A fan in a switchgear cabinet's door draws room air through a filter mat. A cover in front must hold the mat, shed dripping water and come off by hand.
- Datum: the door's face, at the middle of the filter housing.
- The housing's flange is 198 mm square and stands 2 mm proud of the door. Its mouth is 172 mm square in front and narrows to 171.7 mm at the windows.
- The mat is 168 mm wide and lies level with the flange's front.
- Each side wall of the mouth has three windows to catch the cover. They are 5.5 mm high, at heights of 67.4, 8.9 and -61.4 mm, and reach from 14 to 19 mm behind the door's face.
- The fan moves up to 320 m³/h.
- The cover must be self-extinguishing.
- 150 are needed a year, and one mould without slides can be paid for.

Louvres, frame and snap hooks in one self-extinguishing piece point to injection moulding, in ABS V0. The cover is 204 mm square, so that it encloses the flange, and 10 mm deep with a 2 mm skin.

Sixteen slots of 190 x 5.5 mm narrow inward to 4.3 mm. The top one ends blind on the flange, and the ribs that carry the hooks leave 167 mm of the others' width open to the mat: 15 x 167 x 4.3 mm = 108 cm². At 320 m³/h the air passes at 0.089 / 0.0108 = 8.2 m/s. A louvre at each slot's lower edge falls 3 mm outward over its 8 mm depth, so drips run back out. The louvres' rear edges lie at the mat's face and keep it in.

Six hooks, 5 mm wide, pass beside the mat into the windows. Each stands behind a slot: the mould's steel reaches through that slot to shape the barb, which saves slides. The barb's catching face slopes at 45 degrees, so a pull frees it. It bends about 0.95 mm on a 16.8 mm arm, 1.5 mm thick at its root: 1.5 x 1.5 x 0.95 / 16.8² = 0.8% strain, which ABS takes repeatedly.

CAD program (CadQuery, mm):

```python
"""Grille."""

import cadquery as cq

PLAY = 0.2  # a side, from the barbs' roots to the mouth's 172 mm width
DRAFT = 1
LEAST_DRAFT = 0.55
RIB_ROOT = 0.5
GRILLE = 204
GRILLE_T = 10
GRILLE_CUT = 177
SLOTS, SLOT_PITCH, SLOT_W, SLOT_H, SLOT_TOP = 16, 11.7, 190, 5.5, 88
GRILLE_WALL, GRILLE_RIB, LOUVRE_RISE, GRILLE_HOOK_W = 2, 2, 3, 5
GRILLE_HOOKS = [SLOT_TOP + SLOT_H / 2 - k * SLOT_PITCH for k in (2, 7, 13)]  # each stands behind a slot
FILTER_BOX = GRILLE_CUT - 1
FILTER_WALL = 2
HOOK_Z = -14
BARB = 0.8
CENTRE = ((0, 0),)


def span(size, middle=0):
    return middle - size / 2, middle + size / 2


def drafted(w, h, r, z, at=CENTRE, angle=DRAFT):
    """Rounded rectangles at the first of the heights z, narrowing toward the second."""
    outline = cq.Sketch().push(at).rect(w, h).reset().vertices().fillet(r)
    return cq.Workplane("XY", origin=(0, 0, z[0])).placeSketch(outline).extrude(z[1] - z[0], taper=angle)


def prism(points, plane, limits):
    """A polygon on a plane, extruded between two offsets of it."""
    return cq.Workplane(plane).workplane(offset=limits[0]).polyline(points).close().extrude(limits[1] - limits[0])


def louvres(section, width, root=0):
    """One bar of this section at the lower edge of each slot. root: the radius at the section's first corner."""
    outline = cq.Sketch().polygon([*section, section[0]])
    if root:
        outline = outline.vertices(cq.selectors.NearestToPointSelector((*section[0], 0))).fillet(root)
    bar = cq.Workplane("YZ", origin=(-width / 2, 0, 0)).placeSketch(outline).extrude(width)
    bars = cq.Workplane()
    for k in range(SLOTS):
        bars = bars.union(bar.translate((0, SLOT_TOP - k * SLOT_PITCH, 0)))
    return bars


def at_hooks(section, width):
    """A section about the housing's side walls, at each of the grille's hooks."""
    hooks = cq.Workplane()
    for y in GRILLE_HOOKS:
        for s in (-1, 1):
            points = [(s * (FILTER_BOX / 2 - FILTER_WALL + x), z) for x, z in section]
            hooks = hooks.union(prism(points, "XZ", span(width, -y)))
    return hooks


def grille_slots():
    """The slots, and in them a window over each barb."""
    slots = louvres([(0, GRILLE_T), (LOUVRE_RISE, FILTER_WALL), (SLOT_H - 0.5, FILTER_WALL), (SLOT_H, GRILLE_T)], SLOT_W)
    windows = at_hooks([(-0.5, GRILLE_T), (-0.5, FILTER_WALL), (-PLAY, HOOK_Z + PLAY), (BARB, HOOK_Z - BARB), (2.5, HOOK_Z - BARB), (4, GRILLE_T)], GRILLE_HOOK_W)
    return slots.union(windows)


wall, back, skin, inside = FILTER_BOX / 2 - FILTER_WALL, FILTER_WALL, GRILLE_T - GRILLE_WALL, GRILLE - 2 * GRILLE_WALL
blade = [(-1.3, skin), (LOUVRE_RISE - GRILLE_WALL, back), (LOUVRE_RISE, back), (LOUVRE_RISE, skin + 1), (-3, skin + 1), (-3, skin)]  # it falls outward
slots, blades = grille_slots(), louvres(blade, SLOT_W + GRILLE_RIB, RIB_ROOT)

part = drafted(GRILLE, GRILLE, 3, (0, GRILLE_T)).faces(">Z").edges().fillet(GRILLE_WALL)
part = part.cut(drafted(inside, inside, 1, (0, skin)))
part = part.faces(cq.selectors.NearestToPointSelector((0, 0, skin))).edges().fillet(RIB_ROOT)
part = part.union(blades)
part = part.union(drafted(GRILLE_RIB, inside + GRILLE_WALL, 0.5, (skin, back), [(x, 0) for x in span(SLOT_W + GRILLE_RIB - 0.4)]))
part = part.cut(slots)
part = part.union(drafted(GRILLE_RIB, inside + GRILLE_WALL, 0.5, (skin, back), [(x, 0) for x in span(2 * wall - GRILLE_RIB - 1)], angle=LEAST_DRAFT))  # ribs that carry the hooks
part = part.union(at_hooks([(-2, back), (-1.7, HOOK_Z - 4), (-0.6, HOOK_Z - 4), (BARB, HOOK_Z - BARB), (-PLAY, HOOK_Z + PLAY), (-0.5, back)], GRILLE_HOOK_W))
for y, s in [(y + s * GRILLE_HOOK_W / 2, s) for y in GRILLE_HOOKS for s in (-1, 1)]:  # draft on their sides
    part = part.cut(prism([(y, back), (y, HOOK_Z - 4), (y - 0.4 * s, HOOK_Z - 4)], "YZ", span(FILTER_BOX)))

result = part
```
